The wing's skins are 0.85 mm ASA and nearly flat behind the spar. In the sun they expand more than the frame and would ripple wherever more than about 35 mm is unsupported. I need a light support that joins the upper and lower skin along one bay.

Measure from the bay's inboard end. The bay is 338.4 mm long between two plywood ribs, which makes 338.8 mm along the support's slanting line. The support's line starts 35 mm behind the spar's centre and ends 26 mm behind it. On that line the skins' inner faces are 23.8 mm apart at the start and 19.2 mm at the end; the upper one is slightly curved. A 3 mm plywood rib crosses at 158 mm and has to continue through the support. It is slotted from above to mid-height. The next support lies 36 mm farther aft at the inboard end.

There is no other load. 600 a year.

The support only has to stop thin skin from moving in or out, so stiffness per gram matters and strength hardly does. A 3 mm strip of rigid foam, bonded on edge between the skins, is enough. It is cut on a steel-rule die, which is cheap and quick for 600 flat pieces a year.

With this strip in place, 33 mm of skin stays free between it and the next support. A 0.85 mm skin then buckles at 3.6 × 2,100 × (0.85/33)² = 5 MPa.

The lower edge is straight and the upper one follows the skin's slight curve. The height falls from about 23.4 to 18.8 mm, which leaves a glue line at both skins.

At 158 mm a slot 3.3 mm wide, open from below to mid-height, slides down over the crossing rib. The ends stop at the neighbouring ribs with a small gap for glue.

The model, in CadQuery:

```python
"""Outer front web: the support between the wing's skins.

The part's x runs outboard from its own inboard end, 0.2 mm from the rib, and its z up from the wing's chord plane.
In the tables x runs aft from the leading edge at the wing's root, and y outboard from the aircraft's middle; the bay starts at y = 350.1.
"""

import math
import cadquery as cq

SKIN = 0.85
GLUE = 0.19  # glue line between a skin and what is bonded to it
PLY = 3
EDGE = 1  # half the thickness of a trailing edge


class WING:
    root = (72, 0, 230, (23, 69, 48), (10.5, 28, 176))
    tip = (980, 97, 121, (12.5, 36, 48), (6, 15, 93))
    slopes = (0.19, 0.05)
    flap_from = 510


BOOM_Y = 340
HARDPOINT = 14
RIBS = (170, 246, BOOM_Y - (HARDPOINT + PLY) / 2 - 0.1, BOOM_Y + (HARDPOINT + PLY) / 2 + 0.1, WING.flap_from - 2, 690, 850)
WEB = 3
WEBS = {"Inner front web": ((130, 100), (130, 312)), "Inner middle web": ((163, 130), (163, RIBS[2] - 1.6)), "Inner rear web": ((196, 82), (194, RIBS[2] - 1.6)),
        "Outer front web": ((114, RIBS[3] + 1.7), (131, RIBS[5] - 1.7)), "Outer middle web": ((150, RIBS[3] + 1.7), (157, RIBS[5] - 1.7)),
        "Outer rear web": ((187, RIBS[3] + 1.6), (187, RIBS[4] - 1.6)), "Tip web": ((146, 762), (153, 969))}


def between(panel, y, root, tip):
    return root + (tip - root) * ((y - panel.root[0]) / (panel.tip[0] - panel.root[0]))


def flank(panel, y, side, depth=0.0, foot=0.0, end=0.0, filled=0.0):
    """Control points of the upper (1) or lower (-1) side at y: nose, back and flat run, so deep under the surface."""
    slope, ends = panel.slopes[side < 0], []
    for span, le, chord, *sides in (panel.root, panel.tip):
        high, crest, flat = sides[side < 0]
        nose, edge, stop = depth + filled, EDGE - depth * math.hypot(1, slope), max(end, depth)
        top, run = high - nose, edge + slope * flat - filled * (flat > chord / 2) / 2
        points = [(nose, foot), (nose, top / 2), (0.42 * crest + 0.4 * nose, top), (crest, top),
                  (chord - flat - (top - run) / slope, top), (chord - flat, run), (chord - stop, edge + slope * stop)]
        ends.append([cq.Vector(le + x, span, side * z) for x, z in points])
    points = [between(panel, y, a, b) for a, b in zip(*ends)]
    return [points[:4], points[3:6], points[5:]]


def skin_z(panel, x, y, side, depth=0.0):
    """Height of a panel's surface over its chord plane."""
    polygon = next(p for p in flank(panel, y, side, depth) if x <= p[-1].x or len(p) == 2)
    low, high = 0.0, 1.0
    for _ in range(20):
        t, points = (low + high) / 2, polygon
        while len(points) > 1:
            points = [a + (b - a) * t for a, b in zip(points, points[1:])]
        low, high = (t, high) if points[0].x < x else (low, t)
    return points[0].z


INSIDE = SKIN + GLUE


def wing_middle(x, y):
    return (skin_z(WING, x, y, 1) + skin_z(WING, x, y, -1)) / 2


def web_x(name, y):
    (x0, y0), (x1, y1) = WEBS[name]
    return x0 + (x1 - x0) * (y - y0) / (y1 - y0)


def crosses(name, y):
    return WEBS[name][0][1] < y < WEBS[name][1][1]


name = "Outer front web"

(_, y0), (_, y1) = ends = WEBS[name]
stretch, ys = math.dist(*ends) / (y1 - y0), [y0 + (y1 - y0) * k / 4 for k in range(5)]
outline = [((y - y0) * stretch, skin_z(WING, web_x(name, y), y, side, INSIDE)) for side in (-1, 1) for y in (ys if side > 0 else ys[::4])[::-side]]
slots = [((y - y0) * stretch, wing_middle(web_x(name, y), y) + 0.05 - 30 / 2) for y in RIBS if crosses(name, y)]

result = (
    cq.Workplane("XZ")
    .polyline(outline)
    .close()
    .extrude(WEB / 2, both=True)
    .cut(cq.Workplane("XZ").pushPoints(slots).rect(PLY + 0.3, 30).extrude(WEB, both=True))
)
```
